- What it is: the last link of a robot finger, with a soft pad on its palm side. 1,200 a year.
- Datum: its hinge axis; x to the tip, y to the palm side, z along the axis. The tip lies near x 25, and the finger is 15 mm wide.
- Hinge: a 2 mm pin, fixed in the middle link's fork, which is 8.6 mm wide inside. Travel is 0 to 90°, with a stop at straight. The fork's arms reach 3.5 mm past the hinge. With the finger straight, the middle link's back ends in a slanted edge from x -1.4, y -4.8 to x -0.9, y -3.5, which the stop meets.
- Pull cord: 0.8 mm, in the middle plane, coming under a bridge whose underside is at y 8.9. It ends here in a knot and pulls 66 N at most.
- Coupling cord: 1 mm, two strands at z ±2.6, coming round the back of the hinge with 82 N each. One ends in a knot. The other ends in a screw clamp reached from the back, whose seat has a 6 mm head 2 mm thick and a 3.6 mm shank, 4 mm long in all.
- Work: 12 N on the pad at x 15.

Both cords pull along the link, so it is printed in PLA on its nail, with the layers running that way. An 8 mm wide hub leaves 0.3 mm a side in the fork, and its hole is reamed to 2.1 mm to turn on the pin.

The pull cord runs over a cam of 4.5 mm radius set off the hinge, which gives it an arm of about 8 mm with the finger straight. It then drops through the nail to a 2.6 mm knot pocket. The heel of the cam is the stop at straight.

The coupling strands lie on the hub's full 3.2 mm radius: 82/(3.2 × 1) = 26 MPa. They enter tunnels in the nail, one to a 3 mm knot pocket and one to the clamp at x 13. The clamp's seat rests on a shoulder in the nail.

On the palm side, a wedge 7.2 mm wide and a taller rib back the pad. Grooves in the wedge's flanks key it.

CAD program (CadQuery, mm):

```python
"""Finger distal link."""

import math
import cadquery as cq

PIN_RUN = 2.1
LEAD_IN = 0.3
FAR = 70  # reach of a cut that runs right through
HUB_R = 3.2
TONGUE = 4
CROWN = 0.5
CORD_SLOT = 0.7
COUPLING_SLOT = 0.55
STRAND_IN = 1.4
COUPLING_Z = TONGUE - STRAND_IN
SHOULDER = 3.7
PAD_START = 5.1
PAD_SEAT = 1.1
CORE_HALF, RIB_HALF, RIB_END, RIB_SUNK = 3.6, 2, 10.2, 1
COUPLING_KNOT, COUPLING_KNOT_D = (8.8, -1, -3.8), 3
STRAND_MOUTH = (5, -2.3)  # where each strand leaves its open groove for a tunnel, under 1 mm of nail
CLAMP_X = 13
CLAMP_FLOOR = -1.2
CLAMP_D = 6
CLAMP_HEAD = 2
CLAMP_SHANK = 3.6
BEAD_D, BEAD_PROUD = 1.6, 0.55  # the pads are bonded with silicone adhesive on a primer; beads key them to their links
HALF, FLAT, TOP = 7.2, 4.6, 9.1
GUIDE, GUIDE_R = (2.3, 3.7), 4.5
CORE = [(10, 6), (17.5, 0.6)]
SECTIONS = [(-4, -4.6, 0.1), (26, -3.3, 0.6)]
CAM = [(-3, 0.9), (-0.9, 9.3, 3), (4.5, 9.3), (4.5, -6), (-1.85, -6), (-0.6, -2.75)]  # its heel is the stop of the open joint
NAIL = [(19, PAD_SEAT, 12), (24.6, -2.3), (24.6, -6)]
PLAN = [(12, 7.4), (19.5, 6.2), (24.8, 2.4)]
KNOT_D = 2.6


def outline(points):
    """A polygon; a point's third number is the radius of its corner."""
    corners = [p[:2] for p in points]
    sketch = cq.Sketch().polygon(corners + corners[:1])
    for x, y, radius in (p for p in points if len(p) == 3):
        sketch = sketch.reset().vertices(cq.selectors.NearestToPointSelector((x, y, 0))).fillet(radius)
    return sketch.reset()


def slab(points, z0, z1):
    """Extrudes an outline from z0 to z1."""
    return cq.Workplane("XY", origin=(0, 0, z0)).placeSketch(outline(points)).extrude(z1 - z0)


def rod(centre, d, z0, z1, plane="XY"):
    return cq.Workplane(plane).workplane(offset=z0).moveTo(*centre).circle(d / 2).extrude(z1 - z0)


def pin_hole(d, length, reach):
    """A reamed hole with a lead-in at each end of this length."""
    end, mouth = length / 2, d / 2 + LEAD_IN
    half = [(d / 2, end - LEAD_IN), (mouth, end), (mouth, end + reach), (0, end + reach)]
    profile = half + [(r, -z) for r, z in reversed(half)]
    return cq.Workplane("XZ").polyline(profile).close().revolve(360, (0, 0, 0), (0, 1, 0))


def link_section(x, back, crease):
    """A crowned back, two facets out to the crease, and a round belly."""
    waist = TOP - HALF
    wire = (
        cq.Workplane("YZ", origin=(x, 0, 0))
        .moveTo(back + CROWN, FLAT)
        .threePointArc((back, 0), (back + CROWN, -FLAT))
        .lineTo(crease, -HALF)
        .lineTo(waist, -HALF)
        .threePointArc((TOP, 0), (waist, HALF))
        .lineTo(crease, HALF)
        .close()
        .val()
    )
    face = cq.Face.makeFromWires(wire)
    back_corners = sorted(face.Vertices(), key=lambda v: v.Y)[:2]
    return face.fillet2D(1.5, back_corners).outerWire()


def link_blank(side):
    blank = cq.Solid.makeLoft([link_section(*row) for row in SECTIONS], True)
    return cq.Workplane(obj=blank).intersect(slab(side, -FAR, FAR))


def hub_groove(zone, centre, radius, z0, z1):
    """A cord groove: clears the zone down to a drum about the centre."""
    return slab(zone, z0, z1).cut(rod(centre, 2 * radius, -FAR, FAR))


def tip_core():
    """The wedge and rib that a tip pad sits on."""
    (x0, high), (x1, low) = CORE
    core = slab([(4.5, -1), (x1, -1), (x1, low), (x0, high, 2), (4.5, high)], -CORE_HALF, CORE_HALF)
    core = core.union(
        slab([(4.5, 0), (RIB_END, 0), (RIB_END, TOP - RIB_SUNK, 2), (4.5, TOP - RIB_SUNK)], -RIB_HALF, RIB_HALF)
    )
    for side in (-1, 1):
        bead = (high - 2.2, side * (CORE_HALF + BEAD_D / 2 - BEAD_PROUD))
        core = core.cut(rod(bead, BEAD_D, PAD_START + 0.5, x0, "YZ"))
    return core


def cam_lobe():
    return link_blank(CAM).intersect(cq.Workplane("XY").box(2 * FAR, 2 * FAR, 2 * TONGUE))


def make_finger_distal_link():
    """Tongue with the cord's cam, shoulder, and the nail that backs the pad."""
    drop, (mouth_x, mouth_y) = GUIDE[0] + GUIDE_R, STRAND_MOUTH
    link = link_blank([(1.6, -6), (1.6, 14), (PAD_START, 14), (PAD_START, PAD_SEAT), *NAIL])
    (x0, w0), (x1, w1), (x2, w2) = PLAN
    plan = (
        cq.Workplane("XZ")
        .moveTo(0, -w0)
        .lineTo(x0, -w0)
        .threePointArc((x1, -w1), (x2, -w2))
        .lineTo(x2, w2)
        .threePointArc((x1, w1), (x0, w0))
        .lineTo(0, w0)
        .close()
        .extrude(FAR, both=True)
    )
    link = link.intersect(plan)
    link = link.cut(slab([(0, -3.7), (SHOULDER + 0.1, -3.7, 3.6), (SHOULDER + 0.1, 15), (0, 15)], -FAR, FAR))
    link = link.union(cam_lobe())
    link = link.union(rod((0, 0), 2 * HUB_R, -TONGUE, TONGUE))
    link = link.union(tip_core())

    # The shoulder falls to the rib, so that only the pad meets the work
    link = link.cut(
        slab([(1.6, TOP + 0.2), (PAD_START, TOP - RIB_SUNK), (PAD_START, TOP + 1), (1.6, TOP + 1)], -FAR, FAR)
    )

    # The pull cord rounds the guide, drops through the nail and is knotted in a pocket there
    zone = [(-5, GUIDE[1]), (drop - 0.2, GUIDE[1]), (drop - 0.2, -3), (drop + 1.1, -3), (drop + 1.1, 14), (-5, 14)]
    link = link.cut(hub_groove(zone, GUIDE, GUIDE_R, -CORD_SLOT, CORD_SLOT))
    link = link.cut(rod((drop + 0.2, 0), KNOT_D, 1.5, FAR, "XZ"))

    # Both strands of the coupling cord round the back of the hub and run into the nail: one to its knot, one to the clamp
    zone = [(-5, -6), (mouth_x, -6), (mouth_x, mouth_y + COUPLING_SLOT), (0.8, -3.05), (0.8, 14), (-5, 14)]
    for z, (x, y, to_z) in (
        (-COUPLING_Z, COUPLING_KNOT),
        (COUPLING_Z, (CLAMP_X, CLAMP_FLOOR - COUPLING_SLOT, COUPLING_Z)),
    ):
        link = link.cut(hub_groove(zone, (0, 0), HUB_R, z - COUPLING_SLOT, z + COUPLING_SLOT))
        run = x - mouth_x
        tunnel = [
            (-0.3, mouth_y - CORD_SLOT),
            (run, y - CORD_SLOT),
            (run, y + COUPLING_SLOT),
            (-0.3, mouth_y + COUPLING_SLOT),
        ]
        link = link.cut(
            slab(tunnel, -COUPLING_SLOT, COUPLING_SLOT)
            .rotate((0, 0, 0), (0, 1, 0), math.degrees(math.atan2(z - to_z, run)))
            .translate((mouth_x, 0, z))
        )
    link = link.cut(rod(COUPLING_KNOT[::2], COUPLING_KNOT_D, -COUPLING_KNOT[1] - KNOT_D / 2, FAR, "XZ"))

    # The seat stands on a shoulder; the cord's spare end lies in a notch behind it
    link = link.cut(rod((CLAMP_X, 0), CLAMP_D, -CLAMP_FLOOR - CLAMP_HEAD, FAR, "XZ"))
    link = link.cut(rod((CLAMP_X, 0), CLAMP_SHANK, -FAR, FAR, "XZ"))
    link = link.cut(slab([(drop, -FAR), (CLAMP_X, -FAR), (CLAMP_X, -2), (drop, -2)], -COUPLING_SLOT, COUPLING_SLOT))
    return link.cut(pin_hole(PIN_RUN, 2 * TONGUE, reach=0.1))


result = make_finger_distal_link()
```
